A robot's shoulder reducer turns its lower arm through this part, which also supports the reducer's input shaft. Datum: the reducer's output face, on its axis, outward positive.

- Output: Ø97, with a Ø54 recess 3 mm deep, twelve M5 threads on Ø72, and a Ø4 dowel at radius 36, midway between two threads and 6 mm proud. Its distance from the axis varies by ±0.05 mm.
- Arm: Ø86 bore from 4 to 19 mm, then a flat face at 19 mm with twelve M5 threads on Ø100.
- Input shaft: Ø18, at up to 4,725 rpm. Its sealed 15 × 28 × 7 bearing lies from 18 to 25 mm. The reducer locates the shaft endways.
- A pulley starts at 26 mm.
- Peak torque is 304 N m.
- The joint with the arm must be airtight. 400 a year.

Everything here is concentric, so I turn it from C45 bar. A Ø54 pilot centres it on the reducer, a Ø86 spigot centres the arm, and a 6 mm thick, Ø112 rim bolts to the arm's face.

Friction carries the torque. Even with class 8.8 screws, 12 × 6.4 kN × 0.15 × 36 mm = 415 N m at the reducer, against 304. Their heads sit in counterbores that leave 13 mm of steel under them.

The dowel only sets the angle. Pilot and a round dowel hole would fight over the ±0.05 mm, so it stands in a radial slot, 4 mm wide, with 1 mm of float each way.

The bearing's bore lets it slide, with 0.5 mm behind it, because the shaft is already located. An O-ring groove in the spigot seals the arm. The surface is blackened.

The part in OpenSCAD (millimetres):

```openscad
// J2 drive flange. The reducer's output face, the brief's datum, lies at z = 60; +z points outward.

$fn = 192;
EPS = 0.01;

LEAD_IN = 0.5;
PLAY = 0.04;  // of a pilot, taken off the shaft
INPUT_SLIDE = 0.01;
INPUT_FLOAT = 0.5;
GROOVE_DEPTH = 1.5;
GROOVE_WIDTH = 3;
CLEAR = 5.5;
CAP_HEAD = 8.5;  // ISO 4762: head
DOWEL_FLOAT = 1;  // each way along its slot
DOWEL_WIDTH = 4;
DOWEL_DEPTH = 7;

// reducer, size 32
SHAFT = 44;
OUT_PCD = 72;
OUT_N = 12;

PILOT_DEPTH = 3;
PILOT_RING = 10;
BEARING_OD = 28;
BEARING_WIDTH = 7;

OUTPUT_Z = 60;
ARM_DECK = 79;
HUB_FLANGE = 6;
HUB_GROOVE_Z = 66;
HUB_SPIGOT = 86;
HUB_OD = 112;
HUB_PCD = 100;
HUB_N = 12;
OUTPUT_GRIP = 13;

start = OUTPUT_Z - PILOT_DEPTH + LEAD_IN;
top = ARM_DECK + HUB_FLANGE;
floor_z = top - BEARING_WIDTH - INPUT_FLOAT;
shoulder_z = top - BEARING_WIDTH - 3;
length = top - OUTPUT_Z;

// The turned section of (radius, z), with a lead-in on each edge that stands out.
module drive_flange_profile() {
    pilot = (SHAFT + PILOT_RING - PLAY) / 2;
    spigot = (HUB_SPIGOT - PLAY) / 2;
    rim = HUB_OD / 2;
    bore = (SHAFT + 2) / 2;
    shoulder = (BEARING_OD - 3) / 2;
    seat = (BEARING_OD + INPUT_SLIDE) / 2;

    polygon([
        // outside, upwards
        [pilot - LEAD_IN, start],
        [pilot, start + LEAD_IN],
        [pilot, OUTPUT_Z],
        [spigot - LEAD_IN, OUTPUT_Z],
        [spigot, OUTPUT_Z + LEAD_IN],
        [spigot, ARM_DECK],
        [rim - LEAD_IN, ARM_DECK],
        [rim, ARM_DECK + LEAD_IN],
        [rim, top - LEAD_IN],
        [rim - LEAD_IN, top],
        // inside, downwards
        [seat + LEAD_IN, top],
        [seat, top - LEAD_IN],
        [seat, floor_z],
        [shoulder + LEAD_IN, floor_z],
        [shoulder, floor_z - LEAD_IN],
        [shoulder, shoulder_z + LEAD_IN],
        [shoulder + LEAD_IN, shoulder_z],
        [bore, shoulder_z],
        [bore, start + LEAD_IN],
        [bore + LEAD_IN, start]
    ]);
}

module groove(d, z) {
    inner = d / 2 - GROOVE_DEPTH;
    rotate_extrude()
        translate([inner, z])
            square([GROOVE_DEPTH + 0.5, GROOVE_WIDTH]);
}

// A hole pattern drilled down from the top face.
module holes(pcd, n, d, depth) {
    for (k = [0 : n - 1])
        rotate([0, 0, 360 * k / n])
            translate([pcd / 2, 0, top - depth])
                cylinder(d = d, h = depth + EPS);
}

// The pilot alone centres a link on a large reducer, so its dowel stands in a radial slot, H7 across
module dowel_slot() {
    rotate([0, 0, 180 / OUT_N])
        translate([OUT_PCD / 2, 0, OUTPUT_Z - EPS])
            linear_extrude(DOWEL_DEPTH + EPS)
                hull()
                    for (x = [-DOWEL_FLOAT, DOWEL_FLOAT])
                        translate([x, 0])
                            circle(d = DOWEL_WIDTH);
}

difference() {
    rotate_extrude()
        drive_flange_profile();

    groove(HUB_SPIGOT, HUB_GROOVE_Z);

    // counterbores
    holes(OUT_PCD, OUT_N, CAP_HEAD + 1, length - OUTPUT_GRIP);
    // output screws
    holes(OUT_PCD, OUT_N, CLEAR, length + 1);
    // arm screws
    holes(HUB_PCD, HUB_N, CLEAR, HUB_FLANGE + 1);

    dowel_slot();
}
```
